Inside each large robot joint a hollow shaft carries everything that spins at motor speed, 3,000 rpm. Please design it; we need 600 a year.

Distances run from the gear end:
- wave generator, bore 20, 0 to 12, pressed on
- ball bearing 25 x 37 x 7, 14 to 21; inner ring 28.8 across at its shoulder
- magnet rotor, bore 40, 25 to 47, bonded
- same bearing again, 53 to 60
- brake disc between 64 and 75, bore 23 with two flats 21.5 apart; it must slide on by hand
- encoder ring, bore 20, 75.5 to 80, bonded
- plain bush, 17 outside and 10 long, inside the end at 80

A 15 mm tube turns slowly through the middle. Motor torque peaks at 2.1 N m, and the brake holds 2 N m. The rotor's air gap is 0.6. Nothing may be forced over a bearing seat.

The order of assembly fixes the shape: diameters fall from the rotor toward both ends, so each piece slides over smaller seats to its own. From the rotor's seat of 39.95 the shaft steps to journals of 25.008, then to 20.04 for the wave generator at one end, and to 22.95 and 19.98 for brake and encoder at the other.

With a bore of 16 round the 15 mm tube, the wall under the wave generator is only 2 mm and behind the encoder 1.5 mm. That calls for steel: pre-hardened 42CrMo4, turned and drilled through. The journals are ground in one holding, so both bearings share an axis and the 0.6 air gap stays even.

A collar 43 across and 1.5 thick stops the rotor. Shoulders of 28.5 touch only the bearings' inner rings. Two milled flats, 21.45 apart, drive the brake disc with 0.05 of play, so it floats between its plates.

CAD program (CadQuery, mm):

```python
"""Large rotor shaft. Its gear end, from which the brief measures, lies at z = -20.7, and its encoder end at z = 59.3."""

import cadquery as cq

BOND = 0.05
JOURNAL = 0.008
SLIDING, TRACK_BOND = 0.05, 0.02  # play of a shaft in its bush or sliding hub, and of a bonded encoder ring
LEAD = 0.5  # lead-in chamfer
EDGE = 0.3

steady_d, steady_h = 17, 10
shaft_bore = 16
wave_bore, press = 20, 0.04
bearing_bore, bearing_split = 25, 29
rotor_bore = 40
brake_bore, brake_flats = 23, 21.5
track_bore = 20

# the stack, from the output to the cap
spline_z = -20.7
wave_top = spline_z + 10 + 2
motor_z = wave_top + 2 + 7
stack_z = motor_z + 5 + 1
stack_top = stack_z + 18
rear_bearing_z = stack_top + 5 + 3
brake_z = rear_bearing_z + 7 + 1.5 + 2
track_seat = brake_z + 13 - 1
shaft_top = 59.3

wave, journal = (wave_bore + press) / 2, (bearing_bore + JOURNAL) / 2
shoulder, seat = bearing_split / 2 - 0.25, (rotor_bore - BOND) / 2
collar, brake = rotor_bore / 2 + 1.5, (brake_bore - SLIDING) / 2
track, bore = (track_bore - TRACK_BOND) / 2, shaft_bore / 2
bush, bush_z = steady_d / 2, shaft_top - steady_h

section = [
    (bore, spline_z + EDGE), (bore + EDGE, spline_z),
    (wave - EDGE, spline_z), (wave, spline_z + EDGE),
    (wave, wave_top),
    (journal - EDGE, wave_top), (journal, wave_top + EDGE),
    (journal, motor_z), (shoulder, motor_z),
    (shoulder, stack_z - 3.5), (collar, stack_z - 3.5),
    (collar, stack_z - 2), (seat, stack_z - 2),
    (seat, stack_top + 2 - LEAD), (seat - LEAD, stack_top + 2),
    (shoulder, stack_top + 2),
    (shoulder, rear_bearing_z), (journal, rear_bearing_z),
    (journal, brake_z - LEAD), (journal - LEAD, brake_z),
    (brake, brake_z),
    (brake, track_seat), (track, track_seat),
    (track, shaft_top - EDGE), (track - EDGE, shaft_top),
    (bush + EDGE, shaft_top), (bush, shaft_top - EDGE),
    (bush, bush_z), (bore, bush_z),
]
shaft = cq.Workplane("XZ").polyline(section).close().revolve(360, (0, 0, 0), (0, 1, 0))

# the brake's two flats
flat_x = (brake_flats - SLIDING) / 2 + brake_bore / 2
flats = (
    cq.Workplane("XY", origin=(0, 0, brake_z))
    .pushPoints([(-flat_x, 0), (flat_x, 0)])
    .rect(brake_bore, brake_bore)
    .extrude(track_seat - brake_z)
)

result = shaft.cut(flats)
```
